- Rear skin of a mobile robot 720 mm wide, with 35 mm corners. Indoors, 60 a year.
- Datum: centreline x = 0, floor z = 0; x runs to the right as seen from behind. It fills z = 40–548 and meets the side covers 162 mm round each corner.
- Frame threads, M5: 152 mm from the rear face, z = 80, 303, 526.
- Battery passage: at least 484 × 135, from z = 200. Its hatch has M5 screws at x = 0, ±225, z = 187 and 357.
- A scanner on a 120 mm bracket pokes through, z = 52–172.
- Panel units at z = 480: x = −240, −120, 240 (22.3 holes), 0 (16.3), 120 (30.3).
- Ultrasonic sensors: (±280, 204), 16.3 holes.
- 80 mm fans inside: (±280, 412), screws 71.5 apart.
- Corner lamps: 42 round the corner, 140 high, centred z = 162.

One sheet of 1.5 mm DC01 wraps the whole end, so no seam falls on a corner. It is laser cut with all its openings, flanged, rolled to the 35 mm corners and powder coated. Its legs end 161.5 mm from the rear face, which leaves half of a 1 mm seam.

So many openings weaken a flat face. A flange along the bottom, 14 mm wide, and one along the top, 25 mm wide, stiffen it. They are 630 mm long and stop, with reliefs, inside the 650 mm straight part, so the corners can still be rolled.

The battery opening is 490 × 150 mm from z = 197. Its corner radii are 8 mm, which clears both lower corners of the battery's passage by 0.9 mm; 12 mm radii would cut 0.7 mm into them. The scanner's opening is 126 mm wide and ends at z = 175, which keeps a 22 mm web between the two. The hatch gets 6.4 mm holes for pressed-in nuts, as nobody can hold a nut behind.

Each fan draws air in through seven slots, 6 mm wide and shorter toward top and bottom to follow its circle. Side screw holes are 6.5 mm, to suit a welded frame.

CAD program (CadQuery, mm):

```python
"""Rear cover. y = 0 is the rear face, and y runs forward into the robot; x runs to the right as seen from behind."""

import math
import cadquery as cq

CLEAR = {2.5: 2.9, 3: 3.4, 4: 4.5, 5: 5.5, 6: 6.6, 8: 9, 10: 11}  # ISO 273 medium


def sin(degrees):
    return math.sin(math.radians(degrees))


def cos(degrees):
    return math.cos(math.radians(degrees))


def grid_points(across, along):
    return [(i * across / 2, k * along / 2) for i in (-1, 1) for k in (-1, 1)]


WIDTH = 720
CORNER_R = 35
SKIRT = 40
DECK_UNDER = 548
SKIN = 1.5
HEM, TOP_HEM, HEM_L, HEM_RELIEF = 14, 25, 630, 2  # returned flanges of the covers
SEAM_Y, SEAM_GAP = 162, 1  # from each end
COVER_SCREW_Z, COVER_SCREW_OFF = (80, 303, 526), 10
BUTTON_HOLE = 22.3
SONAR_Z = 204
SONAR_HOLE = 16.3
LAMP_W = 42
LAMP_H = 140
LAMP_Z = 162
SCANNER = (106, 62)
SCANNER_HEAD = (88, 53)
REAR_SCANNER_Z = 57
REAR_BRACKET_W = 120
HATCH_OPENING = (490, 150)
HATCH_Z = 272
HATCH_SCREWS = [(x, z) for x in (-225, 0, 225) for z in (-85, 85)]
FAN_X = 280
FAN_Z = 412
FAN_SCREWS = 71.5
REAR_X, REAR_Z, REAR_SONAR_X = (-240, -120, 0, 120, 240), 480, 280
BRACKET_T = 5


def shifted(points, by):
    return [(x + by[0], y + by[1]) for x, y in points]


CORNERS = [  # their own x runs outward
    cq.Location((WIDTH / 2 - CORNER_R, CORNER_R, 0), (0, 0, 1), -45),  # the right corner as seen from behind
    cq.Location((CORNER_R - WIDTH / 2, CORNER_R, 0), (0, 0, 1), -135),
]
COVER_END = SEAM_Y - SEAM_GAP / 2


def lamp_prism():
    """An upright slot that is wrapped round a corner, with radial walls."""
    half, middle = LAMP_W / 2, CORNER_R - SKIN / 2
    sections = []
    for angle in range(0, 181, 15):
        turn = math.degrees(half * cos(angle) / middle)
        plane = cq.Plane(origin=(0, 0, 0), xDir=(cos(turn), sin(turn), 0), normal=(sin(turn), -cos(turn), 0))
        height = LAMP_H - LAMP_W + 2 * half * sin(angle)
        sections.append(cq.Workplane(plane).moveTo(CORNER_R, LAMP_Z).rect(16, height).val())
    return cq.Solid.makeLoft(sections)


CLINCH_HOLE = 6.4
REAR_HOLES = (BUTTON_HOLE, BUTTON_HOLE, SONAR_HOLE, 30.3, BUTTON_HOLE)  # stop, brake release, aerial, charge socket, isolator


def rounded_opening(width, height, z, radius):
    return (
        cq.Workplane("XZ")
        .moveTo(0, z)
        .rect(width, height)
        .extrude(2 * SKIN, both=True)
        .edges("|Y")
        .fillet(radius)
    )


def rear_holes():
    holes = cq.Workplane("XZ").pushPoints(shifted(HATCH_SCREWS, (0, HATCH_Z))).circle(CLINCH_HOLE / 2)
    for x, d in zip(REAR_X, REAR_HOLES):
        holes = holes.pushPoints([(x, REAR_Z)]).circle(d / 2)
    for side in (-1, 1):
        holes = (
            holes.pushPoints([(side * REAR_SONAR_X, SONAR_Z)])
            .circle(SONAR_HOLE / 2)
            .pushPoints(shifted(grid_points(FAN_SCREWS, FAN_SCREWS), (side * FAN_X, FAN_Z)))
            .circle(CLEAR[5] / 2)
        )
        for k in range(-3, 4):
            holes = holes.pushPoints([(side * FAN_X, FAN_Z + 9 * k)]).slot2D(72 - 3 * k * k, 6)
    return holes.extrude(2 * SKIN, both=True)


REAR_HEMS = [(SKIRT, 1, HEM), (DECK_UNDER, -1, TOP_HEM)]  # the edge's height, the way from it into the cover, the flange's width
HEM_ROOT = 2 * SKIN + 1  # depth of the reliefs

t = SKIN
inside = (
    cq.Workplane("XY", origin=(0, t, SKIRT))
    .box(WIDTH - 2 * t, COVER_END - t, DECK_UNDER - SKIRT, centered=(True, False, False))
    .edges("|Z and <Y")
    .fillet(CORNER_R - t)
)
cover = (
    cq.Workplane("XY", origin=(0, 0, SKIRT))
    .box(WIDTH, COVER_END, DECK_UNDER - SKIRT, centered=(True, False, False))
    .edges("|Z and <Y")
    .fillet(CORNER_R)
    .cut(inside)
)

scanner_h = SCANNER[1] + SCANNER_HEAD[1] + BRACKET_T + 6
scanner_z = REAR_SCANNER_Z - BRACKET_T - 3 + scanner_h / 2
cover = (
    cover.cut(rounded_opening(*HATCH_OPENING, HATCH_Z, 8))  # 12 would cut into the corners of the battery's passage
    .cut(rounded_opening(REAR_BRACKET_W + 6, scanner_h, scanner_z, 3))
    .cut(rear_holes())
)

lamp = lamp_prism()
for corner in CORNERS:
    cover = cover.cut(cq.Workplane(obj=lamp.moved(corner)))

cover_screws = (
    cq.Workplane("YZ")
    .pushPoints([(SEAM_Y - COVER_SCREW_OFF, z) for z in COVER_SCREW_Z])
    .circle((CLEAR[5] + 1) / 2)
    .extrude(WIDTH, both=True)
)
cover = cover.cut(cover_screws)

for z, up, width in REAR_HEMS:
    relief = cq.Workplane("XY", origin=(0, 0, z)).box(HEM_L + 2 * HEM_RELIEF, 4 * t, 2 * HEM_ROOT)
    root = z + up * (HEM_ROOT + t)
    hem = (
        cq.Workplane("YZ")
        .moveTo(0, root)
        .lineTo(0, z + up * 2 * t)
        .tangentArcPoint((2 * t, z), relative=False)
        .lineTo(width, z)
        .lineTo(width, z + up * t)
        .lineTo(2 * t, z + up * t)
        .tangentArcPoint((t, z + up * 2 * t), relative=False)
        .lineTo(t, root)
        .close()
        .extrude(HEM_L / 2, both=True)
    )
    cover = cover.cut(relief).union(hem)

result = cover
```
